- A free rear wheel on an indoor robot needs something to turn on, at up to about 50 rpm.
- Datum: the outer face of the leg that carries it, on the axle's line. The leg is 4 mm steel with an 8.2 mm hole and a rounded end 24 mm across.
- The wheel has a plain 12 mm nylon bore and is 32 mm wide. Its inner face belongs 13.7 mm from the datum.
- An M8 screw with a 24 mm washer comes from outside, passes through leg and wheel, and is tightened fully.
- The tightened screw must not pinch the wheel.
- Load: 22 N standing, and shocks from an 80 mm drop of the robot.
- Needed: 200 a year.

The screw has to be tight while the wheel stays free, so the clamping force needs its own path. A steel sleeve carries it from washer to leg.

The journal is 32.6 mm long for a 32 mm wheel, which leaves 0.3 mm at each side. At 11.85 mm across it runs with 0.15 mm of clearance in the bore. Pressure on the nylon is only 22 N / (11.85 x 32) = 0.06 MPa, so no separate bearing is needed.

A collar 18 mm across and 13.4 mm long sets the wheel's distance from the leg. Its face lies wholly on the leg's 24 mm end, and its shoulder keeps the wheel from moving inward.

The sleeve is turned, drilled and parted from free-cutting steel bar, then its collar is faced. Zinc plating protects it. The 8.2 mm bore keeps it close to the screw's line.

CAD program (CadQuery, mm):

```python
"""Axle sleeve. Z runs outward along the axle from the collar's shoulder; the leg's outer face, the brief's datum, lies at z = -13.4."""

import cadquery as cq

INCH = 25.4
FINE_LEAD = 0.3
TRACK = 288
TAIL_W = 9 * INCH
REAR_W = 32
WHEEL_BORE = 12
WHEEL_PLAY = 0.3
COLLAR_D, COLLAR_L = 18, (TRACK - REAR_W - TAIL_W) / 2 - WHEEL_PLAY
JOURNAL_D, JOURNAL_L, SLEEVE_BORE = WHEEL_BORE - 0.15, REAR_W + 2 * WHEEL_PLAY, 8.2


def make_axle_sleeve():
    collar = cq.Workplane("XY").circle(COLLAR_D / 2).extrude(-COLLAR_L).faces(">Z").edges().chamfer(FINE_LEAD)
    journal = cq.Workplane("XY").circle(JOURNAL_D / 2).extrude(JOURNAL_L).faces(">Z").edges().chamfer(FINE_LEAD)
    return collar.union(journal).faces(">Z").workplane(origin=(0, 0, 0)).hole(SLEEVE_BORE)


result = make_axle_sleeve()
```
